Static charge from a cable's 0.4 to 0.5 mm drain wire must reach the earthed side springs of an RJ45 jack through this shield, which wraps the plug's plastic body and is joined to the wire with pliers. Measured in mm from the body's rear face and the plug's underside, the body is 11.28 wide with its top at z 8.0; it has shoulders at x 15.1, side recesses running on to x 18.25 at z 3.1 to 6.75, an underside at z 0.2 as far as x 3.1, and there a groove, x 2.8 to 3.1, 8.8 wide and up to z 1.0. The underside steps up to z 1.6 at x 8.2, the jack's springs touch at 11.68 overall width, neighbouring plugs sit at 14 pitch, and users may pull rearward on the sides with 30 N; 5 million are needed a year, for indoor use.

Brass strip 0.2 thick brings the 11.28 body to exactly 11.68, conducts well and folds without cracking. At 5 million a year a progressive die pays; nickel plating follows.

The top is 15.0 long, 0.1 short of the shoulders, and a tongue on each side runs on to x 18.15 in its recess. The lower edge of each side rises to z 1.9 just behind the body's step.

Two tabs, 3.0 long, close under the body and meet with a 0.15 seam. Their front edges turn up as lugs, 4.2 wide, which bear on 0.5 of the groove's rear wall. At 30 N that is 7 MPa on the plastic, but the tabs' corners may yield sooner, so this needs a test. Made with its tabs shut, the shell would not go on: its lugs, up to z 0.9, would hit the body's rear face, which starts at z 0.2. So the die leaves the tabs 45° open, as the program draws them, which keeps the lugs 0.4 below the body; they are folded shut once the shell has been slid on from the rear. Each tab has 0.27 more flat strip for the rest of its bend: without it the shut lugs would span 9.1, too much for the 8.8 groove.

The drain wire goes into a barrel 3.1 long, curled from the same strip, with 0.9 x 0.7 clear inside. It stands 0.9 out from one side, within the 14 pitch. Its neck, 0.5 wide, bends easily.

CAD program (OpenSCAD, mm):

```openscad
// Shell, with its tabs open as it leaves the die.

$fn = 96;

WIDTH = 11.68;
HEIGHT = 8.2;
T = 0.2;
SEAT_W = WIDTH - 2 * T;
// inside radii
TOP_R = 0.3;
TAB_R = 0.25;
LUG_R = 0.2;
SHELL_L = 15;
SKIRT_X = 8.1;
SIDE_Z = 1.9;
SKIRT_Z = T + TAB_R;  // the edge ends where the tab's bend starts, so that it needs no relief
TONGUE_X = 18.15;
TONGUE_Z0 = 3.2;
TONGUE_Z1 = 6.65;
CORNER_R = 0.25;
TAB_L = 3;
SEAM = 0.15;
TAB_OPEN = 45;  // degrees, until the shell is on the body
SPARE = 0.27;  // flat strip that the rest of the bend takes up as the tab is folded shut
LUG_W = 4.2;
LUG_H = 0.9;
NOTCH = 0.3;
LUG_X = TAB_L - T - LUG_R;  // where its bend starts
BARREL_D = 1.3;
BARREL_L = 3.1;
BARREL_Z = HEIGHT / 2;
NECK_L = 0.5;
NECK_W = 0.5;
// a flat between two curls, which meet in a seam
SPINE_W = 0.2;
CURL = 188;
CURL_R = (BARREL_D - SPINE_W) / 2 - T;
EPS = 0.01;

SIDE = concat(
    [[SKIRT_X, SKIRT_Z], [SKIRT_X, SIDE_Z], [SHELL_L, SIDE_Z]],
    arc([SHELL_L + CORNER_R, TONGUE_Z0 - CORNER_R], CORNER_R, 180, 90),
    arc([TONGUE_X - CORNER_R, TONGUE_Z0 + CORNER_R], CORNER_R, -90, 0),
    arc([TONGUE_X - CORNER_R, TONGUE_Z1 - CORNER_R], CORNER_R, 0, 90),
    arc([SHELL_L + CORNER_R, TONGUE_Z1 + CORNER_R], CORNER_R, 270, 180)
);

edge_y = SEAM / 2 - SPARE;
bend_y = SEAT_W / 2 - TAB_R;
wall_y = (T - WIDTH) / 2;

// Points of an arc about c, from angle a0 to a1
function arc(c, r, a0, a1) =
    let (n = ceil(abs(a1 - a0) * $fn / 360))
    [for (i = [0:n]) let (a = a0 + (a1 - a0) * i / n) c + r * [cos(a), sin(a)]];

// Extrudes a YZ section along +x
module along_x(l) {
    rotate([90, 0, 90]) linear_extrude(l) children();
}

module rounded_rect(w, h, r) {
    offset(r = r) square([w - 2 * r, h - 2 * r], center = true);
}

// The flat of the tab, and the part of the bend that the die makes
module tab_section() {
    c = [bend_y, SKIRT_Z];
    polygon(concat(
        [[edge_y, 0]],
        arc(c, TAB_R + T, -90, -TAB_OPEN),
        // runs on into the wall
        [for (r = [TAB_R + T, TAB_R])
            c + r * [cos(TAB_OPEN), -sin(TAB_OPEN)] + EPS * [sin(TAB_OPEN), cos(TAB_OPEN)]],
        arc(c, TAB_R, -TAB_OPEN, -90),
        [[edge_y, T]]
    ));
}

// Its front edge turns up into the housing's groove as a lug, which carries the pull on the shell
module lug() {
    c = [LUG_X, T + LUG_R];
    translate([0, edge_y + LUG_W, 0])
        rotate([90, 0, 0])
            linear_extrude(LUG_W)
                polygon(concat(
                    [[LUG_X - EPS, 0]],
                    arc(c, LUG_R + T, -90, 0),
                    [[TAB_L, LUG_H], [TAB_L - T, LUG_H]],
                    arc(c, LUG_R, 0, -90),
                    [[LUG_X - EPS, T]]
                ));
}

// The tab on the +y side: its flat is drawn level, then turned open about the centre of its bend
module tab() {
    translate([0, bend_y, SKIRT_Z])
        rotate([TAB_OPEN, 0, 0])
            translate([0, -bend_y, -SKIRT_Z]) {
                difference() {
                    along_x(TAB_L) tab_section();
                    // notch
                    translate([LUG_X, edge_y - EPS, -T / 2])
                        cube([TAB_L, LUG_W + NOTCH + EPS, 2 * T]);
                }
                lug();
            }
}

// Top and sides, with the tongues
module shell() {
    intersection() {
        translate([-EPS, 0, 0])
            along_x(TONGUE_X + 2 * EPS)
                difference() {
                    rounded_rect(WIDTH, 2 * HEIGHT, TOP_R + T);
                    rounded_rect(SEAT_W, 2 * (HEIGHT - T), TOP_R);
                }
        rotate([90, 0, 0])
            linear_extrude(2 * WIDTH, center = true)
                polygon(concat(
                    [[0, SKIRT_Z]],
                    SIDE,
                    [[SHELL_L, HEIGHT + EPS], [0, HEIGHT + EPS]]
                ));
    }
    tab();
    mirror([0, 1, 0]) tab();
}

module neck() {
    translate([-NECK_L, wall_y - T / 2, BARREL_Z - NECK_W / 2])
        cube([NECK_L + EPS, T, NECK_W]);
    // runs on into the spine
    translate([-NECK_L - EPS, wall_y - T / 2, BARREL_Z - SPINE_W / 2])
        cube([NECK_L, T, SPINE_W]);
}

// Drain-wire barrel: two curls from a spine that runs on from the neck
module barrel() {
    curl_y = wall_y - CURL_R - T / 2;
    top = [curl_y, BARREL_Z + SPINE_W / 2];
    bottom = [curl_y, BARREL_Z - SPINE_W / 2];
    translate([-NECK_L, 0, 0])
        mirror([1, 0, 0])
            along_x(BARREL_L)
                polygon(concat(
                    arc(bottom, CURL_R + T, -CURL, 0),
                    arc(top, CURL_R + T, 0, CURL),
                    arc(top, CURL_R, CURL, 0),
                    arc(bottom, CURL_R, 0, -CURL)
                ));
}

union() {
    shell();
    neck();
    barrel();
}
```
